A spring-applied brake squeezes a lined disc against a fixed plate at its front. That plate is the task; 12,000 are needed a year. Lengths run forward from its friction face. Angles are seen from behind, anticlockwise from the right.

- The lining, 124 mm outside and 98 mm inside, presses on it with 1,320 N and drags with up to 26 N m.
- Three spacers, 9 mm across, carry the plate on a 137 mm circle at 45°, 165° and 285°. M5 threads lie in line behind them.
- At assembly the plate passes over a hub 69.5 mm across. It then stands round the hub's 63 mm collar, which turns.
- The motor's cast winding begins 7.6 mm ahead.
- The surrounding bore is 160 mm.
- Two leads, 1.4 mm thick, pass lengthwise 75.5 mm above the axis, 11 and 14 mm left of the middle.

The plate is a flat friction partner, so it is blanked from mild steel and ground. It is 154 mm outside, enough to carry the spacers, and its 74 mm bore passes over the hub with 2.25 mm to spare all round.

Thickness is tied to the screws. Only 7.6 mm lies ahead of the friction face, so a raised head would meet the winding. The plate is 5.8 mm thick, leaving 1.8 mm free, and its three 5.5 mm holes are countersunk to 11.2 mm. Below each countersink 2.95 mm of full hole remains.

The drag of 26 N m puts 26 / 0.0685 / 3 = 127 N on each screw point, which is light.

A full circle would reach 76 mm high where the leads pass. A flat 71 mm above the axis lets them by, and its corners are rounded.

The part in build123d (millimetres):

```python
"""Brake end plate. z = 0 is its front face, where the countersinks open; Z runs rearward to the friction face at z = 5.8."""

import math
from build123d import *

SPRING_PCD = 137
SPACER_ANGLES = (45, 165, 285)
SPACER_M = 5
PLATE_BORE = 74
END_PLATE_D = 154
END_PLATE_T = 5.8
END_PLATE_FLAT = 71


def polar(radius, angle):
    return radius * math.cos(math.radians(angle)), radius * math.sin(math.radians(angle))


def circle_of(pcd, angles, start=0):
    return [polar(pcd / 2, start + a) for a in angles]


def patch(x0, x1, y0, y1, z=0):
    with BuildSketch(Plane.XY.offset(z)) as sketch:
        with Locations(((x0 + x1) / 2, (y0 + y1) / 2)):
            Rectangle(abs(x1 - x0), abs(y1 - y0))
    return sketch.sketch


SPACER_HOLES = circle_of(SPRING_PCD, SPACER_ANGLES)


def end_plate_outline():
    with BuildSketch() as outline:
        Circle(END_PLATE_D / 2)
        add(patch(-END_PLATE_D, END_PLATE_D, END_PLATE_FLAT, END_PLATE_D), mode=Mode.SUBTRACT)  # the leads pass over this flat
        fillet(outline.vertices().group_by(Axis.Y)[-1], END_PLATE_T)
        Circle(PLATE_BORE / 2, mode=Mode.SUBTRACT)
    return outline.sketch


with BuildPart() as plate:
    extrude(end_plate_outline(), amount=END_PLATE_T)
    with Locations(*[Pos(x, y) * Rot(180, 0, 0) for x, y in SPACER_HOLES]):
        CounterSinkHole(1.1 * SPACER_M / 2, 2.24 * SPACER_M / 2, counter_sink_angle=90)

result = plate.part
```
